To leave the ceiling, the robot's servo pulls a lever, and this link joins the two.

The servo's horn and the lever are both flat, 1.5 mm thick, and lie in the same plane. Each has a 1.6 mm hole, and the holes are to be 15.6 mm apart. The link must turn freely in both while the horn swings through 130°, and it has to lie beside the two plates, at least 1 mm clear of them. It goes in from one side. A crimped sleeve, 2.6 mm across and 2 mm long, then keeps each end in place, with 0.15 mm of play to the plate.

The greatest pull is 34 N, each time the robot lets go. The surroundings are dry and indoors. Only ten a year are needed.

One piece of 1.5 mm wire can be link and both pivots at once. It is bent to a flat U, with its legs 15.6 mm apart and straight, so they push through the two holes from one side.

The legs run 3 mm past the middle plane of the plates. That covers half a plate (0.75 mm), the play and the 2 mm sleeve. The back of the U lies 2.6 mm to the other side. This leaves 1.1 mm of air to the plates, and the 1.5 mm bends start only after the wire has left the holes.

The offset makes the pull bend the wire: 34 × 2.6 / 0.33 = 270 MPa, plus 19 MPa of direct tension. Soft wire would yield at that, so it is hard-drawn 304 stainless, which also needs no coating in the pivots. Two bends on a simple wire bender make it.

CAD program (build123d, mm):

```python
"""Release link."""

from math import cos, hypot, radians, sin
from build123d import *

HEIGHT = 546
GUIDE_SUNK = 0.1
ROD_L = 44
ROD_CAP_T = 1
ROD_TOP = HEIGHT - GUIDE_SUNK
ROD_FOOT = ROD_TOP - ROD_L - 2 * ROD_CAP_T
LEVER_L, LEVER_X, LEVER_NOSE, LEVER_REST = 28, 12, 3.5, 13
LEVER_Z = ROD_FOOT - LEVER_NOSE + LEVER_X * sin(radians(LEVER_REST))
CRANK_X, CRANK_Z, CRANK_SWING = -23, 514, 130  # the horn starts near dead centre, where the servo can pull hardest
WIRE_D = 1.5
WIRE_BEND = 1.5
WIRE_OFFSET = 2.6
WIRE_TAIL = 3
HORN_REACH = 7


def polar(radius, angle, centre=(0, 0)):
    return centre[0] + radius * cos(radians(angle)), centre[1] + radius * sin(radians(angle))


CRANK_PIN = polar(HORN_REACH, -CRANK_SWING / 2, (CRANK_X, CRANK_Z))
LEVER_PIN = polar(LEVER_L, 180 + LEVER_REST, (LEVER_X, LEVER_Z))
LINK_L = hypot(CRANK_PIN[0] - LEVER_PIN[0], CRANK_PIN[1] - LEVER_PIN[1])

with BuildPart() as link:
    with BuildLine() as path:
        FilletPolyline((0, -WIRE_TAIL, 0), (0, WIRE_OFFSET, 0), (0, WIRE_OFFSET, LINK_L), (0, -WIRE_TAIL, LINK_L), radius=WIRE_BEND)
    with BuildSketch(Plane.XZ.offset(WIRE_TAIL)):
        Circle(WIRE_D / 2)
    sweep(path=path.line)

result = link.part
```
